Each ear of a toy dog swivels through 200° on a bearing in the side of the head; 40,000 of these bearings are needed a year. The head offers a flat-bottomed seat 21.2 mm across and, through its floor, a 12 mm hole with flats 10.2 mm apart. The hole runs 22° off the seat's axis, leaning along its flats, so on the floor it is 12.9 mm long that way. From the bearing's outer face, on which a 17 mm hub turns, the ear's journal goes in 5.6 mm. It is 6 mm thick and loses 0.3 mm on the way. A 9 mm washer is screwed on its end, with an O-ring of 6 by 1.5 mm under it that should be squeezed to 1.2 mm. The hub has a 3 mm pin, 1.1 mm high, 6.4 mm off the axis; the middle of its swing lies toward the dog's nose, square to one of the flats. A child may pull the ear with 90 N, or force it past its end with 0.45 N m.

The O-ring's squeeze sets the length. The journal ends at 5.6 mm and the ring needs 1.2 mm, so the bush is 4.4 mm long: a 2.4 mm pad and a 2 mm spigot. Nobody has to adjust the friction.

The pad is 21 mm across. Bonded in its seat, it has about 230 mm² under it, so a 90 N pull gives 0.4 MPa. The spigot has flats 10 mm apart, which keep the bush from turning if the bond is poor.

A curved slot in the face takes the ear's pin and stops it after 200°. It is 3.2 mm wide and 1.2 mm deep, half the pad. At 0.45 N m the pin pushes with 0.45 / 0.0064 = 70 N, about 21 MPa on its side, which ABS stands.

The bore tapers with the journal and keeps 0.1 mm round it. ABS is moulded here in a simple open-and-shut tool, and it bonds to a head of the same plastic.

CAD program (FreeCAD, mm):

```python
"""Ear bush. The pad that the ear turns on; its face is z = 0."""

import math
import FreeCAD as App
import Part
from FreeCAD import Vector

RIB_DRAFT = 0.75
PLAY = 0.1
LEAD_IN = 0.3
EAR_RANGE = (-10, 190)
EAR_PAD_D = 21
EAR_PAD_T = 2.4
EAR_JOURNAL_D, BUSH_D, BUSH_FLATS, BUSH_L = 6, 11.4, 10, 2
EAR_STOP_R, EAR_STOP_D, EAR_STOP_H = 6.4, 3, 1.1


def lean(height):
    return abs(height) * math.tan(math.radians(RIB_DRAFT))


def brick(x0, x1, y0, y1, z0, z1):
    return Part.makeBox(x1 - x0, y1 - y0, z1 - z0, Vector(x0, y0, z0))


def turned(*corners):
    """The solid turned about z from corners (r, z) or (r, z, radius of that corner)."""
    points = [Vector(c[0], 0, c[1]) for c in corners]
    profile = Part.Face(Part.makePolygon(points + points[:1]))
    solid = profile.revolve(Vector(0, 0, 0), Vector(0, 0, 1), 360)
    for r, z, radius in (c for c in corners if len(c) == 3):
        edges = [e for e in solid.Edges
                 if isinstance(e.Curve, Part.Circle)
                 and abs(e.Curve.Radius - r) < 1e-5
                 and abs(e.Curve.Center.z - z) < 1e-5]
        solid = solid.makeFillet(radius, edges)
    return solid


def polar(radius, angle):
    a = math.radians(angle)
    return Vector(radius * math.cos(a), radius * math.sin(a), 0)


def arc_slot(radius, middle, half_angle, width):
    start, end = middle - half_angle, middle + half_angle
    inner, outer = radius - width / 2, radius + width / 2
    arcs = [
        Part.Arc(polar(outer, start), polar(outer, middle), polar(outer, end)),
        Part.Arc(polar(outer, end), polar(radius, end) + polar(width / 2, end + 90), polar(inner, end)),
        Part.Arc(polar(inner, end), polar(inner, middle), polar(inner, start)),
        Part.Arc(polar(inner, start), polar(radius, start) + polar(width / 2, start - 90), polar(outer, start)),
    ]
    return Part.Face(Part.Wire([a.toShape() for a in arcs]))


r, low = EAR_JOURNAL_D / 2 + PLAY, -EAR_PAD_T - BUSH_L
bush = turned(
    (r + LEAD_IN, 0),
    (EAR_PAD_D / 2 - PLAY, 0, 0.6),
    (EAR_PAD_D / 2, -EAR_PAD_T),
    (BUSH_D / 2, -EAR_PAD_T),
    (BUSH_D / 2 - 0.8, low),
    (r - 2 * lean(low), low),
    (r, -LEAD_IN),
)
for x in (BUSH_FLATS / 2, -BUSH_FLATS / 2 - 2):
    bush = bush.cut(brick(x, x + 2, -BUSH_D, BUSH_D, low, -EAR_PAD_T))
slot = arc_slot(EAR_STOP_R, 180, (EAR_RANGE[1] - EAR_RANGE[0]) / 2 - 0.8, EAR_STOP_D + 2 * PLAY)
bush = bush.cut(slot.extrude(Vector(0, 0, -(EAR_STOP_H + PLAY))))

result = bush.removeSplitter()
Part.show(result)
```
